Squeezing a hand rivet gun turns this lever, whose short arm lifts the case that pulls the rivet's mandrel. Take the pivot as datum, with x back along the handle and y up.
- Pivot: a 7.35 mm pin, between frame cheeks 19.9 mm apart inside.
- Draw pin: 7.85 mm, at x = -11.7, y = 4.5. It carries 7 kN, and the round case it crosses, up to 13.6 mm wide, stands up through the lever.
- Return spring: a coil 15.6 mm across and 13.1 mm wide, on a 9.7 mm cross pin in 10 mm holes at x = 17, y = -6. One leg pushes up on the lever near x = 60.
- Hand: 500 N at x = 175, through a soft grip.
- Swing: 46°, ending with the handle 3° above the frame's floor. The lever itself must stop there, on the floor 21.6 mm below the pivot, whose inside corners have a 1.8 mm radius.
- 100,000 a year.

A channel open downward suits all of this: its two walls straddle the case and hold every pin at both ends, the coil sits inside, and the back gives the spring's leg something to push on. I press it from 2.28 mm C45. It is 19.2 mm wide at the front, which leaves 0.37 mm to each cheek and 14.6 mm inside for the coil and the case.

At x = 57 the hand's moment is 500 × 118 = 59,000 N·mm, about 220 MPa, so the steel is heat treated for a good reserve. The draw pin bears on each wall with 196 MPa.

At the front the back is cut away and a 14 mm notch runs on to x = 8.5, so the case can rise between two arms. Behind the pivot the walls reach down to a flat heel that lands on the frame's floor. Its outer edges are bevelled 1.3 mm to clear the frame's inside corners.

The blank is formed first, then trimmed and pierced, so the holes stay in line.

The part in FreeCAD (millimetres):

```python
"""Lever."""

import math
import FreeCAD as App
import Part
from FreeCAD import Vector


def turned(x, y, angle):
    """The point (x, y), turned about the origin."""
    a = math.radians(angle)
    return Vector(x * math.cos(a) - y * math.sin(a), x * math.sin(a) + y * math.cos(a), 0)


SHEET = 2.28  # 13 gauge
PIVOT = Vector(11.7, 24, 0)
PIVOT_D = 7.5
OPEN, SWING = 49, 46  # its angle to the floor when open, and how far it closes
LEVER_HALF, LEVER_BEND, LEVER_BACK = 9.6, 5.7, 15
LEVER_END = 205  # inside the grip
LEVER_PLAN = [(-26, LEVER_HALF, 0), (40, LEVER_HALF, 200), (104, 8.5, 200), (LEVER_END + 4, 8.5, 0)]
LEVER_RIDGE = [(-26, LEVER_BACK, 0), (113, LEVER_BACK, 60), (158, 21.3, 200), (LEVER_END + 4, 10.9, 0)]
HEEL_Y = SHEET + 0.1  # the closed stop: the lever's heel lands flat on the floor's coat
HEEL = [turned(x - PIVOT.x, HEEL_Y - PIVOT.y, SWING - OPEN) for x in (45, 34)]
HEEL_BEVEL = 1.3  # clears the body's inside radius
LEVER_SIDE = [(-21, 12, 4), (-1, 12, 2), (7, 26, 0), (LEVER_END, 26, 0), (LEVER_END, 0.5, 3), (152, 7.4, 200), (117, 2.3, 100),
              (57, -1.8, 20), (33, -18, 3), *[(p.x, p.y, 2) for p in HEEL], (-21, -3, 8)]
FORK_W, FORK_END = 14, 8.5  # the notch that clears the jaw case and the mandrel
ARM, ARM_DIP, DRAW_D = 12.5, 28, 8  # pivot to draw pin, and how far that arm dips when open
SPRING_PIN_D = 10
COIL = Vector(17, -6, 0)
BARB_H, BARB_L, BARBS = 0.8, 5, (0.3, 0.5, 0.7)  # teeth on the handles' edges, and where along them
FORK_EYE = turned(-ARM, 0, ARM_DIP - OPEN)


def outline(corners, depth):
    """A polygon of (u, v) or (u, v, radius) corners, extruded to a depth centred on the XY plane."""
    points = [Vector(c[0], c[1], -depth / 2) for c in corners]
    edges = []
    for i, (p, c) in enumerate(zip(points, corners)):
        r = c[2] if len(c) > 2 else 0
        start = end = p
        if r:
            back = (points[i - 1] - p).normalize()
            ahead = (points[(i + 1) % len(points)] - p).normalize()
            half = back.getAngle(ahead) / 2
            reach = r / math.tan(half)
            start, end = p + back * reach, p + ahead * reach
            mid = p + (back + ahead).normalize() * (r / math.sin(half) - r)
        if i:
            edges.append(Part.LineSegment(last, start).toShape())
        else:
            first = start
        if r:
            edges.append(Part.Arc(start, mid, end).toShape())
        last = end
    edges.append(Part.LineSegment(last, first).toShape())
    return Part.Face(Part.Wire(edges)).extrude(Vector(0, 0, depth))


def plan(rows, inset=0):
    """A channel seen along y, from its half widths."""
    near = [(x, half - inset, r) for x, half, r in rows]
    block = outline(near + [(x, -half, r) for x, half, r in near[::-1]], 70)
    return block.rotated(Vector(0, 0, 0), Vector(1, 0, 0), 90)


def lever_form(inset=0):
    """The lever's channel as a solid block, its back edges rounded."""
    ridge = [(x, y - inset, r) for x, y, r in LEVER_RIDGE]
    side = outline(ridge + [(ridge[-1][0], -35), (ridge[0][0], -35)], 40)
    block = plan(LEVER_PLAN, inset).common(side)
    edges = [e for e in block.Edges if e.CenterOfMass.y > 0 and abs(e.CenterOfMass.z) > 1]
    return block.makeFillet(LEVER_BEND - inset, edges)


def barbs(front, rear, side):
    """Saw teeth on the edge between two corners: the grip slides on over their backs and catches on their fronts."""
    front, rear, out = Vector(front[0], front[1], 0), Vector(rear[0], rear[1], 0), Vector(0, side * BARB_H, 0)
    run = (rear - front).normalize() * (2 * BARB_L)
    roots = [front + (rear - front) * k for k in BARBS]
    return [
        outline([(p.x, p.y) for p in (root + out, root - out, root - out + run)], 40)
        for root in roots
    ]


side = outline(LEVER_SIDE, 40)
for barb in barbs(LEVER_SIDE[5], LEVER_SIDE[4], -1):
    side = side.fuse(barb)
for eye, d in ((Vector(0, 0, 0), PIVOT_D), (FORK_EYE, DRAW_D), (COIL, SPRING_PIN_D)):
    side = side.cut(Part.makeCylinder(d / 2, 40, Vector(eye.x, eye.y, -20)))

fork_r = FORK_W / 2
fork_x = FORK_END - fork_r
fork_sides = Part.makePolygon([
    Vector(fork_x, 0, fork_r),
    Vector(FORK_END - 50, 0, fork_r),
    Vector(FORK_END - 50, 0, -fork_r),
    Vector(fork_x, 0, -fork_r),
])
fork_round = Part.Arc(Vector(fork_x, 0, -fork_r), Vector(FORK_END, 0, 0), Vector(fork_x, 0, fork_r)).toShape()
fork = Part.Face(Part.Wire(fork_sides.Edges + [fork_round])).extrude(Vector(0, 20, 0))

along = (HEEL[0] - HEEL[1]).normalize()
u = Vector(0, 0, HEEL_BEVEL)
v = along.cross(Vector(0, 0, 1)) * HEEL_BEVEL
bevels = []
for z in (LEVER_HALF, -LEVER_HALF):
    c = HEEL[0] - along * 20 + Vector(0, 0, z)
    square = Part.makePolygon([c + u, c + v, c - u, c - v, c + u])
    bevels.append(Part.Face(square).extrude(along * 40))

lever = lever_form().cut(lever_form(SHEET)).common(side).cut(fork)
for bevel in bevels:
    lever = lever.cut(bevel)

result = lever.removeSplitter()
Part.show(result)
```
